A small air gripper must fit a robot's tool flange whose holes do not match its own. From their common axis, the flange offers a 20 mm recess 4 mm deep, four M5 threads on a 31.5 mm circle, the nearest two 45° to either side of the dowel, and a 5 mm dowel standing 5 mm out at a radius of 15.75 mm; the gripper's foot is 59 mm across, with a 16 mm centring boss 2 mm high and four holes for M3 screws on a 52 mm circle at the same angles as the M5. Gripper and workpiece weigh 1.1 kg and reach 150 mm out; a technician must also be able to set the flange's zero by eye against a groove in the robot's nose, on the dowel's side. Yearly need: 300, for indoor use.

The load is light, 1.1 × 9.81 × 0.15 = 1.6 Nm at rest, so the adapter only has to locate and stay light. It is a 6061 disc, 59 mm like the gripper's foot and 10 mm thick, turned, then drilled and milled.

The gripper covers the M5 screws, so their heads sink 5.5 mm and clear its foot by 0.5 mm, with 4.5 mm of metal left under them. The M3 threads use the full thickness.

A 19.96 mm spigot, 3 mm long, centres it in the flange. If the dowel had a round hole as well, both would try to centre the disc; a radial slot with 2 mm of travel lets the dowel fix only the angle. A 16 mm bore takes the gripper's boss. A groove 3 mm wide in the rim, on the dowel's side, marks zero.

CAD program (build123d, mm):

```python
"""Gripper adapter."""

import math
from collections import namedtuple
from build123d import *

FLANGE_X = 90  # wrist centre to the tool flange
PLAY = 0.04
PRESS = 0.02  # off the hole that holds the flange's dowel
PITCH = {3: 0.5, 4: 0.7, 5: 0.8, 6: 1, 8: 1.25, 12: 1.75}
CLEAR = {3: 3.4, 4: 4.5, 5: 5.5, 6: 6.6}
SINK = {3: 6, 4: 8, 5: 9.5, 6: 11}  # counterbores
CENTRE = [(0, 0)]


def way(side):
    """The unit vector of "+X", "-Y" and so on."""
    return Vector(*[float(side[0] + "1") * (axis == side[1]) for axis in "XYZ"])


def point(axis, level, across):
    """A point at that level on an axis; across are the other two coordinates, in the order x, y, z."""
    return Vector(*across[:"XYZ".index(axis)], level, *across["XYZ".index(axis):])


def stand(side, level, across=(0, 0), turn=0):
    """The place of a piece whose own Z points to that side."""
    x_dir = way("+Y" if side[1] == "X" else "+X")
    return Plane(point(side[1], level, across), x_dir, way(side)).location * Rot(0, 0, turn)


def polar(radius, angles, centre=(0, 0)):
    return [(centre[0] + radius * math.cos(math.radians(a)), centre[1] + radius * math.sin(math.radians(a))) for a in angles]


def bolt_circle(d, count, centre=(0, 0)):
    return polar(d / 2, [(k + 0.5) * 360 / count for k in range(count)], centre)


class Holes(namedtuple("Holes", "kind side level points d depth through bore sink pitch", defaults=(False, 0, 0, 0))):
    """Like holes that enter a face at that level, from that side."""

    @property
    def floor(self):
        return self.level - self.depth * float(self.side[0] + "1")

    def at(self, lift=0):
        return [stand(self.side, self.level, p) * Pos(0, 0, lift) for p in self.points]


def tapped(side, level, points, m, depth, through=False, pitch=0):
    return Holes("tap", side, level, points, m, depth, through, pitch=pitch or PITCH[m])


def sunk(side, level, points, m, depth, sink):
    return Holes("drill", side, level, points, CLEAR[m], depth, True, SINK[m], sink)


def reamed(side, level, points, d, depth, through=False):
    return Holes("ream", side, level, points, d, depth, through)


class Mark(namedtuple("Mark", "side level depth radius angle centre", defaults=[(0, 0)])):
    """A zero groove in a rim of that radius, cut from a face at that level; a joint is at zero where its two grooves line up."""

    floor = Holes.floor


CUP_D = 73
CUP_FLANGE = 7
CUP_H = 20
MARK_W, MARK_DEPTH, MARK_H = 3, 1.5, 8  # the zero grooves
DOWEL_TRAVEL = 2
WRIST_FRONT = 44
MOUNT_H = 8
CUP_X = WRIST_FRONT + MOUNT_H
SPIGOT_OUT = 6.5  # of the tool flange, past the nose
NOSE_H = FLANGE_X - SPIGOT_OUT - CUP_X - CUP_FLANGE
NOSE_MARK = Mark("+Z", NOSE_H, MARK_H, CUP_D / 2, 90)
FLANGE_H = FLANGE_X - CUP_X - CUP_H
FLANGE_RECESS = 20
FLANGE_CIRCLE = 31.5
FLANGE_THREADS = tapped("+Z", FLANGE_H, bolt_circle(FLANGE_CIRCLE, 4), 5, 9)
FLANGE_DOWEL = reamed("+Z", FLANGE_H, [(0, FLANGE_CIRCLE / 2)], 5 - PRESS, 5)
HAND_D = 59
HAND_PLATE = 10
HAND_PILOT = 16
HAND_HOLES = sunk("+Z", HAND_PLATE, FLANGE_THREADS.points, 5, HAND_PLATE, 5.5)
HAND_SLOT = reamed("-Z", 0, FLANGE_DOWEL.points, 5, 6)  # the spigot centres the adapter, so the dowel only clocks it, in a radial slot
HAND_MARK = Mark("-Z", 0, 3.5, HAND_D / 2, NOSE_MARK.angle)
HAND_THREADS = tapped("+Z", HAND_PLATE, bolt_circle(52, 4), 3, HAND_PLATE, True)


def prism(axis, start, end, outline, mode=Mode.ADD, draft=0, edge=0):
    """An outline, drawn in the two coordinates across an axis, extruded along it; edge rounds the far end."""
    with BuildPart() as straight:
        extrude(outline, abs(end - start), dir=(0, 0, 1), taper=draft)
        if edge:
            fillet(straight.edges().group_by(Axis.Z)[-1], edge)
    solid = straight.part if (end > start) != (axis == "Y") else straight.part.mirror(Plane.XY)
    add(stand("-Y" if axis == "Y" else "+" + axis, start) * solid, mode=mode)


def shape(points, radius=0):
    with BuildSketch() as sketch:
        Polygon(*points, align=None)
        if radius:
            fillet(sketch.vertices(), radius)
    return sketch.sketch


def stadium(start, end, radius):
    with BuildSketch() as sketch:
        with Locations(((start + end) / 2, 0)):
            SlotCenterToCenter(end - start, 2 * radius)
    return sketch.sketch


def turned(profile, mode=Mode.ADD):
    """Revolves (radius, z) points about Z."""
    revolve(Plane.XZ * shape(profile), Axis.Z, mode=mode)


def hole_profile(holes):
    r, depth = holes.d / 2, holes.depth + holes.through
    if holes.kind == "seat":
        return [(r + holes.sink, 0), (r, -holes.sink), (r, -depth), (0, -depth)][not holes.sink:]
    mouth = [(holes.bore / 2, 0), (holes.bore / 2, -holes.sink), (r, -holes.sink)] if holes.bore else [(r, 0)]
    if holes.through:
        return [*mouth, (r, -depth), (0, -depth)]
    core, more = ((holes.d - holes.pitch) / 2, 3 * holes.pitch) if holes.kind == "tap" else (r - 0.1, 1)
    return [*mouth, (r, -depth), (core, -depth), (core, -depth - more), (0, -depth - more - core * math.tan(math.radians(20)))]


def drill(*patterns):
    for holes in patterns:
        with BuildPart() as tool:
            above = 0 if holes.kind == "seat" else 1
            profile = hole_profile(holes)
            turned([(0, above), (profile[0][0], above), *profile[not above:]])
        add([place * tool.part for place in holes.at()], mode=Mode.SUBTRACT)


def dowel_slot(holes, axis):
    (u, v), = holes.points
    return Pos(u, v) * Rot(0, 0, math.degrees(math.atan2(v - axis[1], u - axis[0]))) * stadium(-DOWEL_TRAVEL / 2, DOWEL_TRAVEL / 2, holes.d / 2)


def zero_marks(*marks):
    for mark in marks:
        groove = stadium(mark.radius - MARK_DEPTH + MARK_W / 2, mark.radius + MARK_W, MARK_W / 2)
        prism(mark.side[1], mark.level, mark.floor, Pos(*mark.centre) * Rot(0, 0, mark.angle) * groove, Mode.SUBTRACT)


def stepped(outside, inside, lead=0.5):
    """A section from (diameter, from, to) steps along Z, with its outer corners chamfered; inside is empty for a solid piece."""
    inside = inside or [(0, outside[0][1], outside[-1][2])]
    points = [(d / 2, z) for d, *span in outside for z in span] + [(d / 2, z) for d, *span in inside[::-1] for z in span[::-1]]
    profile = []
    for a, b, c in zip(points[-1:] + points, points, points[1:] + points[:1]):
        first, second = Vector(b) - Vector(a), Vector(c) - Vector(b)
        if b[0] and first.cross(second).Z > 0 and abs(first.dot(second)) < 1e-6 and min(first.length, second.length) > 2 * lead + 0.1:
            profile += [tuple(Vector(b) - first.normalized() * lead)[:2], tuple(Vector(b) + second.normalized() * lead)[:2]]
        else:
            profile.append(b)
    return profile


HAND_ADAPTER = stepped([(FLANGE_RECESS - PLAY, -3, 0), (HAND_D, 0, HAND_PLATE)], [(HAND_PILOT, -3, HAND_PLATE)])

with BuildPart() as adapter:
    turned(HAND_ADAPTER)
    drill(HAND_HOLES, HAND_THREADS)
    prism("Z", HAND_SLOT.level, HAND_SLOT.floor, dowel_slot(HAND_SLOT, *CENTRE), Mode.SUBTRACT)
    zero_marks(HAND_MARK)

result = adapter.part
```
